Every rotor of a small quadcopter is turned by one of these gears, 400,000 a year, fixed on an upright steel shaft. Heights count from the motor's axis, which meets the shaft at a right angle. The motor's acetal pinion has 9 teeth, module 0.3, 20° pressure angle, a profile shift of 0.3 and a tip radius of 1.74 mm, and its end stays 2.6 mm from the shaft's axis. It must be geared down about 2.4 times. The shaft has a knurled seat 1.6 mm across from -2 to 1.8 mm, and the rotor lifts it with 0.19 N against a thrust washer whose lower face is at 2.43 mm. The gear room is 8.2 mm across with its floor at -2.8 mm. In the middle of the floor the shaft's lower bush, 3 mm across, stands up to -2.65 mm. Round it, between radii of 1.9 and 2.7 mm, a groove down to -3.1 mm makes room for a gate scar. Torque reaches 3.3 mN·m when the rotor is blocked; the gears are greased.

With 9 teeth on the pinion, 22 here give 2.44 : 1. The shafts cross at a right angle in a room only 8.2 mm wide, so I use a face gear, with its teeth standing up under the pinion. It is moulded in PA6, which pairs well with acetal.

The teeth lie between radii of 3.2 and 3.85 mm. Blocked, they carry about 3.3 mN·m / 3.5 mm = 0.9 N. Their roots are at -1.9 mm, 0.16 mm clear of the pinion's tips. Backlash of 0.2 mm allows for moulding errors and for lift, which holds the gear up toward the pinion.

The web is 0.65 mm thick and ends at -2.55 mm, 0.1 mm above the bush and 0.25 mm above the floor. A hub 3.2 mm across rises past the pinion's end to the washer at 2.43 mm and passes the lift on. It also gives the 1.54 mm bore a long grip on the knurl. The gate is on the back, away from the teeth. It is at most 0.7 mm across and its middle lies 2.3 mm from the axis, so that its scar runs over the groove, whose bottom is 0.55 mm below the web.

CAD program (CadQuery, mm):

```python
"""Crown gear."""

import math
import cadquery as cq

MODULE, PINION_TEETH, CROWN_TEETH, SHIFT, PRESSURE, BACKLASH = 0.3, 9, 22, 0.3, 20, 0.2  # lift holds the crown up against its washer; it may stand 0.12 higher before the backlash is gone
RATIO = CROWN_TEETH / PINION_TEETH
CROWN_IN, CROWN_OUT, CROWN_TIP, CROWN_ROOT, CROWN_BACK = 3.2, 3.85, 1.29, 1.9, 2.55  # radii, and depths under the motor axis
CROWN_RIM, CROWN_HUB_D, CROWN_HUB_UP = 3.9, 3.2, 2.43
SHAFT_SEAT_D = 1.6


def involute(angle):
    return math.tan(angle) - angle


def pinion_tooth(radius):
    """Half the angle that a pinion tooth takes at that radius, and the pressure angle there."""
    pitch, pressure = MODULE * PINION_TEETH / 2, math.radians(PRESSURE)
    there = math.acos(min(pitch * math.cos(pressure) / radius, 1))
    return MODULE * (math.pi / 2 + 2 * SHIFT * math.tan(pressure)) / (2 * pitch) + involute(pressure) - involute(there), there


def crown_tooth(radius):
    """The section of a face gear's tooth: the rack that rolls on the pinion at that radius."""
    rolling = radius / RATIO
    half, pressure = pinion_tooth(rolling)
    width = lambda depth: 2 * math.pi * radius / CROWN_TEETH - 2 * rolling * half - BACKLASH + 2 * (depth - rolling) * math.tan(pressure)
    tip, root = width(CROWN_TIP) / 2, min(width(CROWN_ROOT) / 2, math.pi * radius / CROWN_TEETH - 0.04)
    return [(-root, -CROWN_ROOT - 0.1), (root, -CROWN_ROOT - 0.1), (root, -CROWN_ROOT), (tip, -CROWN_TIP), (-tip, -CROWN_TIP), (-root, -CROWN_ROOT)]


def make_crown_gear():
    """z = 0 is the motor's axis."""
    bore, hub = SHAFT_SEAT_D / 2 - 0.03, CROWN_HUB_D / 2
    tooth = (
        cq.Workplane("YZ", origin=(CROWN_IN, 0, 0))
        .polyline(crown_tooth(CROWN_IN)).close()
        .workplane(offset=CROWN_OUT - CROWN_IN)
        .polyline(crown_tooth(CROWN_OUT)).close()
        .loft(ruled=True)
    )
    teeth = cq.Workplane("XY").polarArray(0, 0, 360, CROWN_TEETH).eachpoint(lambda loc: tooth.val().moved(loc))
    gear = (
        cq.Workplane("XZ")
        .polyline([(bore + 0.15, -CROWN_BACK), (CROWN_OUT - 0.1, -CROWN_BACK), (CROWN_RIM, -CROWN_BACK + 0.2), (CROWN_RIM, -CROWN_ROOT), (hub + 0.2, -CROWN_ROOT), (hub, 0.2 - CROWN_ROOT),
                   (hub - 0.07, CROWN_HUB_UP), (bore + 0.15, CROWN_HUB_UP), (bore + 0.005, CROWN_HUB_UP - 0.3), (bore - 0.005, -CROWN_ROOT), (bore, 0.3 - CROWN_BACK)])
        .close()
        .revolve(360, (0, 0, 0), (0, 1, 0))
    )
    return gear.union(teeth)


result = make_crown_gear()
```
